The clasp of a bracelet hooks over a bar that spans the fork of the last link. The bar takes the whole pull whenever the band snags.

- Fork arms: from 2.0 to 3.65 mm on either side of the band's centre plane, with 1.0 mm holes drilled in line.
- Load: 50 N along the band, from a clasp eye 2.4 mm wide that bears on the middle of the bar.
- The clasp's lid slides along the bar each time it is closed, so the bar must be smooth between the arms.
- It must not turn or creep out. It is fitted once, from one side, to a definite depth.
- At most 0.5 mm may stand proud of a flank, with no sharp edge.
- Sweat, washing, skin contact.
- 20,000 a year.

With the load on the middle 2.4 mm of a 4.0 mm span, the bar bends: 25 x (2.0 - 0.6) = 35 N·mm, or 357 MPa in a 1.0 mm wire on simple supports. Annealed 316 would start to yield, so the bar is made from cold-drawn 316 stainless wire.

It is headed from that wire. The head is 1.4 mm across and meets the flank, which sets the depth as the bar is pressed in. It stands 0.3 mm proud, with its rim rounded by 0.2 mm.

Under the head, a 1.3 mm length is knurled to 1.1 mm and grips the 1.0 mm hole. It ends inside the arm, so the bar is smooth where the lid slides. The tip is tapered to find the far hole, and stops 0.15 mm short of the far flank.

CAD program (FreeCAD, mm):

```python
"""Catch bar."""

import FreeCAD as App
import Part
from FreeCAD import Vector

WIDTH = 7.3
PIN_D = 1.0
PIN_L, PIN_LEAD = 7.0, 0.15
KNURL_D, KNURL_L = 1.1, 1.3  # the knurl stays within one arm
BAR_HEAD_D, BAR_HEAD_H, BAR_HEAD_R = 1.4, 0.3, 0.2


def turned(*corners):
    """A pin along z, from the corners (radius, z) of its half section."""
    section = [(0, corners[0][1]), *corners, (0, corners[-1][1])]
    points = [Vector(r, 0, z) for r, z in section]
    face = Part.Face(Part.makePolygon(points + points[:1]))
    return face.revolve(Vector(0, 0, 0), Vector(0, 0, 1), 360)


def knurled(top):
    """A pin's half section from its tip to the knurl, which ends at top."""
    r, tip, knurl = PIN_D / 2, -PIN_L / 2, top - KNURL_L
    return [(r - PIN_LEAD / 2, tip), (r, tip + PIN_LEAD), (r, knurl - PIN_LEAD), (KNURL_D / 2, knurl), (KNURL_D / 2, top)]


head_top = WIDTH / 2 + BAR_HEAD_H
pin = turned(*knurled(WIDTH / 2), (BAR_HEAD_D / 2, WIDTH / 2), (BAR_HEAD_D / 2, head_top))

rim = [e for e in pin.Edges if isinstance(e.Curve, Part.Circle) and abs(e.Curve.Center.z - head_top) < 1e-4]
result = pin.makeFillet(BAR_HEAD_R, rim)
Part.show(result)
```
